This is a robot's forearm, 300 mm from elbow to wrist, carrying 20 N at 152 mm beyond the wrist. Heights count from its underside, x from the elbow. At the elbow a reducer's 45 mm output enters 2.5 mm deep and ends at height 6, with eight M3 threads and a 3 mm dowel on 34 mm; its body is 54 mm across. A 21 x 5 mm bearing sits at 7.5. An 8 mm stop pin at 44.5 mm radius rises to 4.5 and sweeps a loose arc, 8 wide, 12 high and 120 degrees between the centres of its round ends, that lies at -2; travel is ±160 degrees from folded, where the pin stands on the side away from the wrist. A belt runs inside at height 20.85, where a pulley's set screws need a key, through a hole that an M6 set screw then plugs. Its idler's M3 screw is at (105, 15.4) and a tube clip's M4 at (205, -9.5), both on faces at 11. The wrist's spindle has a 10 mm pilot and four M3 threads on 26 mm. A 3 mm lid lies on the rim, held by seven M3 screws. Build 150 a year.

Everything hangs on two parallel axes, so the link is one piece of 6061 billet, milled from both sides and painted. It is an open trough 33 mm high, with 52 and 35 mm end radii, 3.5 mm walls and a 3 mm floor. As a channel of about 48,000 mm⁴ it sags about 0.1 mm at the wrist with 20 N hung 152 mm beyond it.

Round the elbow the floor is 14 mm thick. From below it takes the output's pilot and the bearing's bore in one setting, so they share an axis. The pin runs in a groove 5 mm deep all round. Over 225 degrees, between the centres of its round ends, the groove deepens to 10.5 mm for the arc, which leaves a 3.5 mm roof. Outside the groove the wall is 2.5 mm.

Two bosses rise to 11 mm to give the idler's and clip's screws enough thread. A hole in the wall, tapped M6, lets a key reach the pulley and then takes a plug. Seven threaded bosses along the rim take a lid.

CAD program (CadQuery, mm):

```python
"""Fore link."""

import math
import cadquery as cq

PITCH = {2: 0.4, 3: 0.5, 4: 0.7, 5: 0.8, 6: 1, 8: 1.25, 10: 1.5}
CLEAR = {2: 2.4, 3: 3.4, 4: 4.5, 5: 5.5, 6: 6.6, 8: 9}
COUNTERBORE = {3: 6, 4: 8, 5: 10, 6: 11}
SINK = 2.24  # ISO 10642 head over thread diameter
ARM_DOWEL = 3
ARM_DOWEL_TIGHT = ARM_DOWEL - 0.03
PRESS = 0.015
LEAD_IN = 0.5
LINK = 300  # elbow to wrist, axis to axis
BEARINGS = {"6801": (12, 21, 5, 14.9), "6803": (17, 26, 5, 19.9)}  # bore, outside, width, inner ring


class Belt:
    """A GT tooth form. back: from the pitch line."""

    def __init__(self, pitch, back):
        self.pitch = pitch
        self.back = back


GT3 = Belt(3, 0.8)
FIXED_TEETH = 30
WRIST_TEETH = 60
WRIST_BELT_TEETH = 246
PULLEY_FACE = 10.3
PULLEY_RIM = 1.2
UPPER_Z = 667
UPPER_H = 42
FORE_Z, FORE_H, FORE_R, WRIST_R = 711, 36, 52, 35
LID_T, BOSS_R, POCKET_R = 3, 5, 6.5
FORE_WALL = 3.5
FORE_FLOOR = 3
FORE_PAD = 11
FORE_PAD_END = 70
LINK_GAP = FORE_Z - UPPER_Z - UPPER_H
FORE_STATIONS = (50, 140, 230)
PILOT_H = 2.5
ELBOW_OUT = 6  # output face above the forearm's underside
ELBOW_PIN_R = 44.5
PIN_GROOVE_H = 5
ELBOW_TRACK = 225
STOP_ARC_H = 12
STOP_TRACK_W = 10


class Drive:
    """A turning joint: hollow strain wave unit, frameless motor and encoder."""

    def __init__(self, screws, body, out_d, out_pcd):
        self.screws = screws
        self.body = body
        self.out_d = out_d
        self.out_pcd = out_pcd

    dowel = property(lambda d: [polar(d.out_pcd / 2, 180 / d.screws)])


ELBOW = Drive(screws=8, body=54, out_d=45, out_pcd=34)
CLIP_X = 205
CLIP_REACH = 9.5
CLIP_BOSS = 22
POST_BEARING_Z, POST_LIP, FIXED_PULLEY_Z = 7.5, 1.5, 14.5  # the bearing's seat is bored with the pilot, from below
WRIST_BELT_Z = FIXED_PULLEY_Z + PULLEY_RIM + PULLEY_FACE / 2
KEY_HOLE, KEY_HOLE_ANGLE = 6, -91  # a key reaches the fixed pulley's set screws through the forearm's wall; tapped M6 for a plug
IDLER_X = 100
ECCENTRIC = 5
IDLER_BOSS = 16
SPINDLE_PCD = 26
SPINDLE_PILOT = 10


def polar(r, angle):
    return r * math.cos(math.radians(angle)), r * math.sin(math.radians(angle))


def circle_of(pcd, count, start=0):
    return [polar(pcd / 2, start + 360 * k / count) for k in range(count)]


def level(z):
    return cq.Workplane("XY", origin=(0, 0, z))


def tap(body, z, points, d, depth):
    """A blind thread, its core drilled three pitches deeper."""
    body = body.copyWorkplane(level(z)).pushPoints(points).hole(d, depth)
    return body.copyWorkplane(level(z)).pushPoints(points).hole(d - PITCH[d], depth + 3 * PITCH[d])


def link_outline(r0, r1):
    """Two round ends, LINK apart, and the tangents between them."""
    lean = math.degrees(math.acos((r0 - r1) / LINK))
    (x0, y0), (x1, y1) = polar(r0, lean), polar(r1, lean)
    return (
        cq.Workplane("XY")
        .moveTo(x0, y0)
        .threePointArc((-r0, 0), (x0, -y0))
        .lineTo(LINK + x1, -y1)
        .threePointArc((LINK + r1, 0), (LINK + x1, y1))
        .close()
    )


def beyond(pocket, x):
    """The part of a link's pocket that lies past x, with the cutter's corners."""
    near = cq.Workplane("XY", origin=(x - LINK / 2, 0, 0)).box(LINK, LINK, 3 * FORE_H)
    return pocket.cut(near).edges("|Z").edges("<X").fillet(POCKET_R)


def arc_slot(z, r, span, width):
    """span: between the centres of its round ends."""
    outer, inner, end = r + width / 2, r - width / 2, span / 2
    return (
        level(z)
        .moveTo(*polar(outer, -end))
        .threePointArc((outer, 0), polar(outer, end))
        .tangentArcPoint(polar(inner, end), relative=False)
        .threePointArc((inner, 0), polar(inner, -end))
        .tangentArcPoint(polar(outer, -end), relative=False)
        .close()
    )


def flank_points(r0, r1, stations, inset):
    return [(x, s * (r0 + (r1 - r0) * x / LINK - inset)) for x in stations for s in (-1, 1)]


def pitch_radius(belt, teeth):
    return teeth * belt.pitch / (2 * math.pi)


def belt_runs(wheels):
    """Spans and wraps of a belt's pitch line, anticlockwise round wheels (x, y, r); a negative r is an idler on its back."""
    ways = [math.atan2(b[1] - a[1], b[0] - a[0]) + math.asin((a[2] - b[2]) / math.dist(a[:2], b[:2])) for a, b in zip(wheels, wheels[1:] + wheels[:1])]
    runs = []
    for k, (x, y, r) in enumerate(wheels):
        after = wheels[(k + 1) % len(wheels)]
        wrap = (ways[k] - ways[k - 1]) * math.copysign(1, r) % (2 * math.pi)
        runs.append((x, y, r, ways[k - 1], wrap * abs(r), math.sqrt(math.dist((x, y), after[:2]) ** 2 - (r - after[2]) ** 2)))
    return runs


def wrist_wheels():
    """The idler stands where it takes up the belt's whole length."""
    low, high = 0, FORE_R / 2
    for _ in range(40):
        y = (low + high) / 2
        wheels = [(0, 0, pitch_radius(GT3, FIXED_TEETH)), (LINK, 0, pitch_radius(GT3, WRIST_TEETH)), (IDLER_X, y, -BEARINGS["6803"][1] / 2 - GT3.back)]
        low, high = (y, high) if sum(run[4] + run[5] for run in belt_runs(wheels)) > WRIST_BELT_TEETH * GT3.pitch else (low, y)
    return wheels


WRIST_WHEELS = wrist_wheels()
IDLER_AT = WRIST_WHEELS[2][:2]
IDLER_SCREW = [(IDLER_AT[0] + ECCENTRIC, IDLER_AT[1])]
CLIP_SCREW = [(CLIP_X, -CLIP_REACH)]
FORE_LID_SCREWS = [*flank_points(FORE_R, WRIST_R, FORE_STATIONS, 5.5), (5.5 - FORE_R, 0)]

height, wrist, (_, outside, width, _) = FORE_H - LID_T, [(LINK, 0)], BEARINGS["6801"]
roof = POST_BEARING_Z + width + POST_LIP

# pocket, clear of the lid's screw bosses, with the cutter's corners
bosses = cq.Workplane("XY").pushPoints(FORE_LID_SCREWS).circle(BOSS_R - 0.5).extrude(-1)
pocket = (
    link_outline(FORE_R - FORE_WALL, WRIST_R - FORE_WALL)
    .extrude(-1)
    .cut(bosses)
    .faces(">Z")
    .wires()
    .toPending()
    .offset2D(-POCKET_R)
    .offset2D(POCKET_R)
    .extrude(height, combine=False)
)

link = (
    link_outline(FORE_R, WRIST_R)
    .extrude(height)
    .cut(pocket.translate((0, 0, roof)))
    .cut(beyond(pocket, FORE_PAD_END).translate((0, 0, FORE_FLOOR)))
    .union(level(FORE_FLOOR).pushPoints(IDLER_SCREW).circle(IDLER_BOSS / 2).extrude(FORE_PAD - FORE_FLOOR))
    .union(level(FORE_FLOOR).pushPoints(CLIP_SCREW).circle(CLIP_BOSS / 2).extrude(FORE_PAD - FORE_FLOOR))
)

# elbow bore from below: reducer body, output pilot, bearing seat, lip
body_r, pilot_r, bearing_r, lip_r = ELBOW.body / 2 + 1, ELBOW.out_d / 2, (outside - PRESS) / 2, outside / 2 - 1
pilot_z = ELBOW_OUT - PILOT_H
elbow_bore = (
    cq.Workplane("XZ")
    .polyline([
        (0, 0),
        (body_r, 0),
        (body_r, pilot_z),
        (pilot_r + LEAD_IN, pilot_z),
        (pilot_r, pilot_z + LEAD_IN),
        (pilot_r, ELBOW_OUT),
        (bearing_r + LEAD_IN, ELBOW_OUT),
        (bearing_r, ELBOW_OUT + LEAD_IN),
        (bearing_r, POST_BEARING_Z + width),
        (lip_r, POST_BEARING_Z + width),
        (lip_r, FIXED_PULLEY_Z),
        (0, FIXED_PULLEY_Z),
    ])
    .close()
    .revolve(360, (0, 0), (0, 1))
)
link = link.cut(elbow_bore)
link = (
    link.copyWorkplane(level(roof))
    .pushPoints(circle_of(ELBOW.out_pcd, ELBOW.screws))
    .cboreHole(CLEAR[3], COUNTERBORE[3], roof - FORE_PAD, roof)
)
link = link.copyWorkplane(level(roof)).pushPoints(ELBOW.dowel).hole(ARM_DOWEL_TIGHT, roof)

# the pin runs free all round, under the ends of the buffer's track
pin_groove = (
    cq.Workplane("XY")
    .circle(ELBOW_PIN_R + STOP_TRACK_W / 2)
    .circle(ELBOW_PIN_R - STOP_TRACK_W / 2)
    .extrude(PIN_GROOVE_H)
)
stop_track = arc_slot(PIN_GROOVE_H, ELBOW_PIN_R, ELBOW_TRACK, STOP_TRACK_W).extrude(STOP_ARC_H + 0.5 - LINK_GAP - PIN_GROOVE_H)
link = link.cut(pin_groove).cut(stop_track)

key_plane = cq.Plane(
    origin=(*polar(FORE_R, KEY_HOLE_ANGLE), WRIST_BELT_Z),
    xDir=(0, 0, 1),
    normal=(*polar(1, KEY_HOLE_ANGLE), 0),
)
link = link.cut(cq.Workplane(key_plane).circle(KEY_HOLE / 2).extrude(-2 * FORE_WALL))

link = tap(link, FORE_PAD, IDLER_SCREW, 3, 7)
link = tap(link, FORE_PAD, CLIP_SCREW, 4, 7)
link = link.copyWorkplane(level(FORE_FLOOR)).pushPoints(wrist).hole(SPINDLE_PILOT + 0.02, FORE_FLOOR)
wrist_under = cq.Workplane(cq.Plane(origin=(LINK, 0, 0), xDir=(1, 0, 0), normal=(0, 0, -1)))
link = (
    link.copyWorkplane(wrist_under)
    .pushPoints(circle_of(SPINDLE_PCD, 4, 45))
    .cskHole(CLEAR[3], SINK * 3, 90, FORE_FLOOR)
)
link = tap(link, height, FORE_LID_SCREWS, 3, 7)

result = link
```
